- Base plate of a 0.2 kg six-legged running robot. It should give a few millimetres on landing; 5 N may act at any hip.
- Datum: rear end x = 0, centreline y = 0.
- Six motor clamps, centred at x = 13 and 175, y = ±18, and at x = 94, y = ±30. Each has two M2 screws 19 mm apart along x and two 2 mm pegs 16 mm apart, 4.4 mm further outboard. Under each motor lies a 20 mm square pad on the same centre.
- Leg hubs turn outboard of |y| = 29.5, or 41.5 at the middle pair.
- A bow hangs below on M2 screws at (139.4, ±4.7) and (183.5, 0).
- Bonded on top: a stand foot, 26 mm along x and 41 mm across, at x = 94; a soft foam pad, 27 × 18 mm and 4 mm thick, at x = 67, which carries the circuit board clear of the plate.
- A two-core cable, 1.3 mm a core, is strapped down at the rear with a 2.5 mm tie.
- Five a year, used indoors.

The plate has to be a spring and carry many holes in exact places. Cast acrylic, 3.1 mm thick and laser-cut, does both without tooling.

A 20 mm spine joins three cross arms, 26 mm wide, which leave 3 mm beside each pad. The arms end 8 mm outboard of the screws, at |y| = 26 and 38, clear of the hubs. With 5 N at a rear hip, 68 mm from the middle arm, the spine sees 5 × 68 / 32 = 11 MPa and bends about 3.5 mm; a load on one side twists it as well. All outline corners have a 3 mm radius, because acrylic cracks from sharp ones.

Between the arms run double rows of 2.2 mm holes. They cut the section to 15.6 mm, which softens the spine; two of them also take the bow's rear screws. The other screw holes and the peg holes are 2.4 mm. Two slots at the tail leave a 3.8 mm web for the cable's strap.

CAD program (CadQuery, mm):

```python
"""Chassis. Lies on z = 0, with the robot's X and Y."""

import cadquery as cq

REAR_X, HIP_PITCH = 13, 81
MID_X, FRONT_X = REAR_X + HIP_PITCH, REAR_X + 2 * HIP_PITCH
END_Y, MID_Y = 28, 40
STATIONS = [("rear", REAR_X, END_Y, 104, 52), ("middle", MID_X, MID_Y, 150, 14), ("front", FRONT_X, END_Y, 170, 65)]
HIPS = [(f"{name} {hand}", x, side, y, angle) for name, x, y, *angles in STATIONS for hand, side, angle in zip(("right", "left"), (-1, 1), angles)]
SCREW_HOLE_D = 2.4
SCREWS_APART, SCREW_BACK = 19, 10  # the screws stand this far behind the gearbox's front
DOWELS_APART = 16
DOWEL_AHEAD = 4.4
CHASSIS_T, SPINE_W, ARM_W = 3.1, 20, 26
ARM_PAST = 8  # an arm ends under its pad, this far beyond its screws
CHASSIS_L = FRONT_X + ARM_W / 2
CORNER_R = 3
ROW_HOLE_D, ROW_PITCH, ROW_COUNT, ROWS_APART = 2.2, 4.2, 8, 9.4
ROW_STARTS = (25, 131)
TIE_X, TIE_SLOT, TIE_SLOTS_APART = 4.5, (3.5, 2.2), 6
SHELL_SCREW_XS = ROW_STARTS[1] + 2 * ROW_PITCH, CHASSIS_L - 4.5  # a pair in the rows of holes and one ahead
TIE_T = 1
PAD_HOLES = [(x, side * (y - SCREW_BACK)) for _, x, side, y, _ in HIPS]
BRACKET_HOLES = [(x + way * SCREWS_APART / 2, y) for x, y in PAD_HOLES for way in (-1, 1)]
DOWEL_HOLES = [(x + way * DOWELS_APART / 2, side * (y - SCREW_BACK + DOWEL_AHEAD)) for _, x, side, y, _ in HIPS for way in (-1, 1)]
NOSE_HOLE = (SHELL_SCREW_XS[1], 0)
ROW_HOLES = [(start + k * ROW_PITCH, side * ROWS_APART / 2) for start in ROW_STARTS for k in range(ROW_COUNT) for side in (-1, 1)]

chassis = cq.Workplane("XY").box(CHASSIS_L, SPINE_W, CHASSIS_T, centered=(False, True, False))
for _, x, y, *_ in STATIONS:
    arm = cq.Workplane("XY").center(x, 0).rect(ARM_W, 2 * (y - SCREW_BACK + ARM_PAST)).extrude(CHASSIS_T)
    chassis = chassis.union(arm)

tie_slots = (
    cq.Workplane("XY")
    .rarray(1, TIE_SLOTS_APART, 1, 2)
    .box(*TIE_SLOT, CHASSIS_T, centered=(True, True, False))
    .edges("|Z")
    .fillet(TIE_T / 2)
    .translate((TIE_X, 0, 0))
)

chassis = (
    chassis.edges("|Z")
    .fillet(CORNER_R)
    .faces(">Z")
    .workplane(origin=(0, 0, 0))
    .pushPoints(ROW_HOLES)
    .hole(ROW_HOLE_D)
    .faces(">Z")
    .workplane(origin=(0, 0, 0))
    .pushPoints([*BRACKET_HOLES, *DOWEL_HOLES, NOSE_HOLE])
    .hole(SCREW_HOLE_D)
    .cut(tie_slots)
)

result = chassis
```
